In a lifting arm of parallel links, this one keeps the head level while the arm swings 59°.

- It joins two parallel 15 mm shafts, 311 mm apart.
- At each shaft it turns on two flanged dry bushes, pressed in from both sides: body 17 mm, 8 mm deep; flange 23 mm, 1 mm thick.
- The faces beside it are 22.6 mm apart at both ends. Each flange needs 0.3 mm of play.
- At the lower shaft, the edge of a fixed bar lies 22.7 mm from the axis. At the upper one, the floor of a fork lies 20 mm from it. Keep 5 mm clear of both, in every position.
- Load: 3,800 N of compression.
- Indoors, no lubrication. Two a year.

Compression of 3,800 N is modest for a bar this short, so aluminium 6061 will do. The link is laser cut from 20 mm plate, and the bush seats are drilled and reamed. Rolled plate can be half a millimetre over, which would take nearly all the play, so the faces of the eyes are milled down to 20 mm before the bushes go in.

Its thickness follows from the gap: 22.6 less two flanges and the play leaves 20 mm, which also houses two 8 mm bushes. Each bush then carries 1,900 N on 15 x 8 mm, or 16 MPa.

The eyes are round, 14.5 mm in radius. A round eye keeps the same gap through the whole swing: 8 mm to the bar and 5.5 mm to the fork's floor. The wall beside the 17 mm bore is 6 mm. In compression the shaft pushes straight into the bar, and the net section of 240 mm² beside the bore is hardly loaded; a pull as strong would put 16 MPa on it. Between the eyes runs a plain bar 26 mm wide, far from buckling.

CAD program (build123d, mm):

```python
"""Front link. Along x from the lower shaft's axis; z runs through its thickness, from one face. Its eyes are round: the lower one keeps an even gap to the fixed bar, which is no stop for the arm, and the upper one to the fork's floor."""

from build123d import *

LEAD_IN = 0.5
EYE_D = 34
BUSH_D = 17
LINK_L = 311
FRONT_LINK_T = 20
FRONT_LINK_W = 26


def outline(corners):
    """A closed outline through corners (x, y), or (x, y, radius) where the corner is rounded."""
    if sum(a[0] * b[1] - b[0] * a[1] for a, b in zip(corners, [*corners[1:], corners[0]])) < 0:
        corners = corners[::-1]
    with BuildSketch() as shape:
        Polygon(*[c[:2] for c in corners], align=None)
        for x, y, *radius in corners:
            if radius and radius[0]:
                fillet(shape.vertices().sort_by_distance((x, y, 0))[0], radius[0])
    return shape.sketch


def turned(profile):
    """A solid of revolution about z, from corners (radius, z)."""
    with BuildPart() as part:
        revolve(Plane.XZ * outline(profile), Axis.Z)
    return part.part


def bore(diameter, low, high):
    """What a reamer leaves between two faces, with a lead-in at each."""
    r = diameter / 2
    return turned([(0, low), (r + LEAD_IN, low), (r, low + LEAD_IN), (r, high - LEAD_IN), (r + LEAD_IN, high), (0, high)])


with BuildPart() as link:
    with BuildSketch():
        Rectangle(LINK_L, FRONT_LINK_W, align=(Align.MIN, Align.CENTER))
        with Locations((0, 0), (LINK_L, 0)):
            Circle(EYE_D / 2 - 2.5)
    extrude(amount=FRONT_LINK_T)
    with Locations((0, 0), (LINK_L, 0)):
        add(bore(BUSH_D, 0, FRONT_LINK_T), mode=Mode.SUBTRACT)

result = link.part
```
